Component tape is advanced by a pin that drops into one of its sprocket holes and is then carried sideways. A small tubular push solenoid drives the pin.

Datum: lower face of the pin's guide, z up.
- Guide: a bronze bush with a 3 mm bore, from z = 0 to 10.
- Above it the pin passes through the solenoid's air gap and screws into the plunger. The plunger has an M3 thread 6 mm deep, whose floor is at z = 36 when up.
- Stroke: 8 mm down. The solenoid starts with only 0.5 N, against 0.2 N of spring.
- Tape: its top lies at z = -7 and its holes are 1.5 mm. The pin must enter by at least 1 mm.
- When up, the tip may hang no lower than z = -1, to clear parts on the board.
- Side force at the tape: up to 5 N.
- It must be replaceable with hand tools when worn.
- 300 a year, plus spares.

The pin must not be magnetic, or the solenoid's flux would pass along it instead of pulling the plunger. That rules out hardened tool steel. I choose stainless 303, which also turns well, and accept that the tip wears.

**Length:** 36.5 mm from the floor of the plunger's thread puts the tip at z = -0.5 when up and -8.5 when down, 1.5 mm into the tape. Seating on that floor sets the height without adjustment.

**Tip:** 1.2 mm across and 3 mm long, with a chamfered end, so it finds a 1.5 mm hole even 0.4 mm off centre. With 5 N acting 2 mm from its root the stress is 10 N mm / 0.17 mm³ = 59 MPa. A 2.5 mm cone leads up to the shank.

**Shank:** ground to 2.96 mm, for 0.04 mm of play in the bush, since the solenoid has little force to spare for friction. It is ground right up to the thread, 29.5 mm from the tip: a plain band left 3.00 mm across there would have no play in the 3 mm bore that it must pass whenever a pin is changed. The M3 thread, at most 2.98 mm across, passes.

**Flats:** 2.5 mm across, on the thick part of the pin up to 8.5 mm from its tip. With the pin out they stand just below the guide, where a spanner reaches them, and the bush then holds only round shank.

The part in FreeCAD (millimetres):

```python
"""Drag pin, z up from its tip; the guide's lower face is at z = 0.5 here when the pin is up."""

import FreeCAD as App
import Part
from FreeCAD import Vector

SIDES = (-1, 1)
LEAD_IN = 0.4
PIN_D = 3
PIN_TIP_D = 1.2
PIN_L = 36.5
PIN_TIP = -0.5
PIN_STROKE = 8
PIN_TIP_L = 3
PIN_CONE = 2.5
PIN_THREAD = 7
PIN_PLAY = 0.04
PIN_FLATS, PIN_FLATS_END = 2.5, PIN_STROKE - PIN_TIP  # for a spanner; they lie below the guide when the pin is out


def slab(xs, ys, zs):
    size = [abs(b - a) for a, b in (xs, ys, zs)]
    return Part.makeBox(*size, Vector(min(xs), min(ys), min(zs)))


def about(size, middle=0):
    return middle - size / 2, middle + size / 2


def turned(profile):
    """A profile of corners (r, z), revolved about z."""
    points = [Vector(r, 0, z) for r, z in profile]
    section = Part.Face(Part.makePolygon(points + points[:1]))
    return section.revolve(Vector(0, 0, 0), Vector(0, 0, 1), 360)


r, tip = PIN_D / 2, PIN_TIP_D / 2  # the tip enters the 1.5 mm sprocket holes of EIA-481 tape
shank, neck = r - PIN_PLAY / 2, PIN_L - PIN_THREAD  # ground right up to the thread, to pass through the bush
pin = turned([(0, 0), (tip - 0.3, 0), (tip, 0.6), (tip, PIN_TIP_L), (shank, PIN_TIP_L + PIN_CONE), (shank, neck), (r, neck), (r, PIN_L - LEAD_IN), (r - LEAD_IN, PIN_L), (0, PIN_L)])
for s in SIDES:
    pin = pin.cut(slab(about(PIN_D), (s * PIN_FLATS / 2, s * PIN_D), (0, PIN_FLATS_END)))

result = pin
Part.show(result)
```
